A robot's face is one pane of glass over a display and two cameras. Something thin must hold the pane in its white plastic shell, keep dust out and hide what lies behind the border.

- Glass: 304 × 194 mm, a superellipse of exponent 3.1, 260 g, standing upright. The datum is its centre.
- The seat in the shell is 2.8 mm deep; the 2 mm glass must end flush.
- Openings in the seat: 231 × 151 mm, centred 4 mm up, and 64 × 11 mm, centred 81 mm down.
- Visible picture: 217 × 136 mm, centred 4 mm up.
- Lenses: 8 mm across, 25 mm to each side, 81 mm down.
- No screws or clips may show.
- Heated rooms; 200 a year.

One sheet of black acrylic foam, sticky on both sides, can hold, seal and hide at once. It is 0.8 mm thick, which fills the seat under the 2 mm glass. Closed cells keep dust out, and the foam evens out small errors in the shell.

The outline is the glass's own, so no white edge shows through. The picture window is 218 × 137 mm, 0.5 mm larger all round than the picture. The foam thus reaches about 7 mm past the edge of the shell's opening and covers the display's frame. The lenses look through two 8.5 mm holes.

About 170 cm² of foam bears on the shell. The glass weighs 2.6 N, so the bond sees less than 0.001 MPa.

Laser cutting gives the outline and all three openings in one pass, and needs no die.

The model, in FreeCAD:

```python
"""Visor tape. Black and sticky on both sides: it holds the glass, seals the face all round, and hides the display's frame.
Drawn lying flat: the origin is under the glass's centre, y points up the face, and z = 0 lies on the shell. HEAD_Z (the glass's centre), FACE_Z and FACE_LENS_Z are heights over the floor."""

import math
import FreeCAD as App
import Part
from FreeCAD import Vector

HEAD_Z = 1401
VISOR = (304, 194)
VISOR_FULL = 3.1
TAPE_T = 0.8
FACE_ACTIVE, FACE_Z = (217, 136), 1405
FACE_LENS_X, FACE_LENS_Z, FACE_LENS_D = 25, 1320, 8
SIDES = (1, -1)
sin, cos = (lambda degrees, f=f: f(math.radians(degrees)) for f in (math.sin, math.cos))


def oval_radius(angle, fullness):
    """Radius of the unit superellipse."""
    return (abs(cos(angle)) ** fullness + abs(sin(angle)) ** fullness) ** (-1 / fullness)


def oval(width, height, fullness):
    points = [Vector(width / 2 * oval_radius(a, fullness) * cos(a), height / 2 * oval_radius(a, fullness) * sin(a), 0) for a in range(0, 360, 10)]
    curve = Part.BSplineCurve()
    curve.interpolate(Points=points, PeriodicFlag=True)
    return Part.Face(Part.Wire([curve.toShape()]))


tape = oval(*VISOR, VISOR_FULL).extrude(Vector(0, 0, TAPE_T))

width, height = FACE_ACTIVE[0] + 1, FACE_ACTIVE[1] + 1
window = Part.makeBox(width, height, TAPE_T + 2, Vector(-width / 2, FACE_Z - HEAD_Z - height / 2, -1))
lenses = [Part.makeCylinder(FACE_LENS_D / 2 + 0.25, TAPE_T + 2, Vector(side * FACE_LENS_X, FACE_LENS_Z - HEAD_Z, -1)) for side in SIDES]
tape = tape.cut([window] + lenses)

result = tape
Part.show(result)
```
